- The job: enclose the piston of a small single-acting air gripper and form its rear end.
- Datum: the shoulder of the gripper's barrel; distances run backward from it, on the axis.
- Barrel: M14 x 0.75 male thread, reaching 7.5 mm back.
- Piston: 11.9 mm diameter, with a U-cup seal for a 12 mm bore whose free lip measures 12.3 mm. It enters from the barrel's end, rests with its back at 36 mm and moves 10.6 mm forward. The seal's middle rests at 33 mm.
- A return spring of 11 mm outside diameter works in front of the piston, and that room must breathe.
- Air fitting: M5 stud 4 mm long, 8 mm hexagon, on the axis at the rear.
- The finished gripper is pushed, this end first, through a 16 mm eye.
- 6 bar, greased without silicone. 160 a year.

The 16 mm eye sets the outside: 15.9 mm. With the 12 mm bore that leaves a wall of 1.95 mm, and 6 bar stresses it to 0.6 x 12 / (2 x 1.95) = 1.8 MPa. Over the M14 thread 0.95 mm remains, but no air pressure reaches that part.

The seal has to pass that thread on its way in. The thread's core is 13.25 mm, so the lip clears it by about 0.5 mm a side. A cone 2.5 mm long, 14 degrees to the axis, then closes the lip gently into the bore.

Between thread and cone I drill a 1.5 mm vent. It lies 10 mm from the shoulder, and the seal never comes nearer than about 21 mm, so no pressure reaches it. The bore's flat floor at 36 mm is the piston's rear stop. Behind it 7 mm of metal carries the M5 port, tapering to a 9 mm face under the fitting. Outside, bore, cone and thread are turned in one chucking from 6061-T6, so they run true.

CAD program (build123d, mm):

```python
"""Cylinder. z runs forward along its axis, and the barrel's shoulder lies at z = -8: 36 mm behind it is z = -44."""

from math import radians, tan
from typing import NamedTuple
from build123d import *

G18, G18_PITCH, G18_DRILL = 9.728, 0.907, 8.8  # ISO 228 G1/8
PITCH = {3: 0.5, 4: 0.7, 5: 0.8, 6: 1.0, G18: G18_PITCH}
TAIL_END, TAIL_TIP, TAIL_D, CYLINDER_FLOOR, CYLINDER_MOUTH = -51, 9, 15.9, -44, -8
CYLINDER_BORE, CYLINDER_LEAD = 12, 2.5  # the seal's lip clears the thread by 0.5 a side, and enters by a cone of 14 degrees
BARREL_THREAD = 14
BARREL_PITCH = 0.75
VENT_Z = -18
X = Vector(1, 0, 0)
Z = Vector(0, 0, 1)
ON = (Align.CENTER, Align.CENTER, Align.MIN)
CUT = Mode.SUBTRACT


class Drilled(NamedTuple):
    """A hole from a point on a face. kind: drill (pointed), flat, or ream or tap (over `length`)."""

    at: tuple
    along: Vector
    d: float
    depth: float
    kind: str = "drill"
    length: float = 0
    lead: float = 0
    pitch: float = 0
    point: float = 140

    @property
    def step(self):
        return self.pitch or PITCH[self.d]

    @property
    def pilot(self):
        if self.kind == "tap":
            return G18_DRILL if self.d == G18 else round(self.d - self.step, 2)
        return round(20 * (self.d - {"ream": 0.1 if self.d < 4 else 0.2}.get(self.kind, 0))) / 20


def tapped(at, along, d, length, depth=None, pitch=0, lead=0.0):
    return Drilled(at, along, d, depth or length, "tap", length, lead, pitch)


def outline(points, plane=Plane.XY):
    """A closed sketch through points (u, v), or (u, v, radius) where the corner is round."""
    with BuildSketch(plane) as sketch:
        with BuildLine():
            Polyline(*[p[:2] for p in points], close=True)
        make_face()
        for u, v, radius in (p for p in points if len(p) == 3):
            fillet(sketch.vertices().sort_by_distance((u, v, 0))[0], radius)
    return sketch.sketch


def turn(points, at=(0, 0, 0), along=Z, mode=Mode.ADD):
    """Revolves a half section (radius, height) about an axis."""
    seat = Plane(at, z_dir=along)
    revolve(outline(points, Plane(origin=at, x_dir=seat.x_dir, z_dir=-seat.y_dir)), Axis(at, along), mode=mode)


def rod(at, along, d, length, mode=Mode.ADD):
    with Locations(Plane(at, z_dir=along)):
        Cylinder(d / 2, length, align=ON, mode=mode)


def drill(holes):
    for h in holes:
        r, core = h.d / 2, h.pilot / 2
        mouth = [(0, 0), (r + h.lead, 0), (r, h.lead)] if h.lead else [(0, 0), (r, 0)]
        wall = [(r, h.length), (core, h.length), (core, h.depth)] if 0 < h.length < h.depth else [(r, h.depth)]
        point = 0 if h.kind == "flat" or h.length == h.depth else core / tan(radians(h.point / 2))
        turn(mouth + wall + [(0, h.depth + point)], h.at, h.along, CUT)


CYLINDER_SHAPE = [(TAIL_TIP / 2, TAIL_END), (TAIL_D / 2, CYLINDER_FLOOR), (TAIL_D / 2, CYLINDER_MOUTH)]
CYLINDER_THREAD = tapped((0, 0, CYLINDER_MOUTH), -Z, BARREL_THREAD, 8.5, 11.5, BARREL_PITCH, lead=0.3)
CYLINDER_CONE = [(CYLINDER_THREAD.pilot / 2, CYLINDER_MOUTH - CYLINDER_THREAD.depth),
    (CYLINDER_BORE / 2, CYLINDER_MOUTH - CYLINDER_THREAD.depth - CYLINDER_LEAD)]
CYLINDER_PORT = tapped((0, 0, TAIL_END), Z, 5, CYLINDER_FLOOR - TAIL_END)  # M5 air port
CYLINDER_VENT = Drilled((-TAIL_D / 2, 0, VENT_Z), X, 1.5, 3)

with BuildPart() as cylinder:
    turn([(0, TAIL_END), *CYLINDER_SHAPE, (0, CYLINDER_MOUTH)])
    rod((0, 0, CYLINDER_MOUTH), -Z, CYLINDER_BORE, CYLINDER_MOUTH - CYLINDER_FLOOR, CUT)
    turn([(0, CYLINDER_CONE[0][1]), *CYLINDER_CONE, (0, CYLINDER_CONE[1][1])], mode=CUT)
    drill([CYLINDER_THREAD, CYLINDER_PORT, CYLINDER_VENT])

result = cylinder.part
```
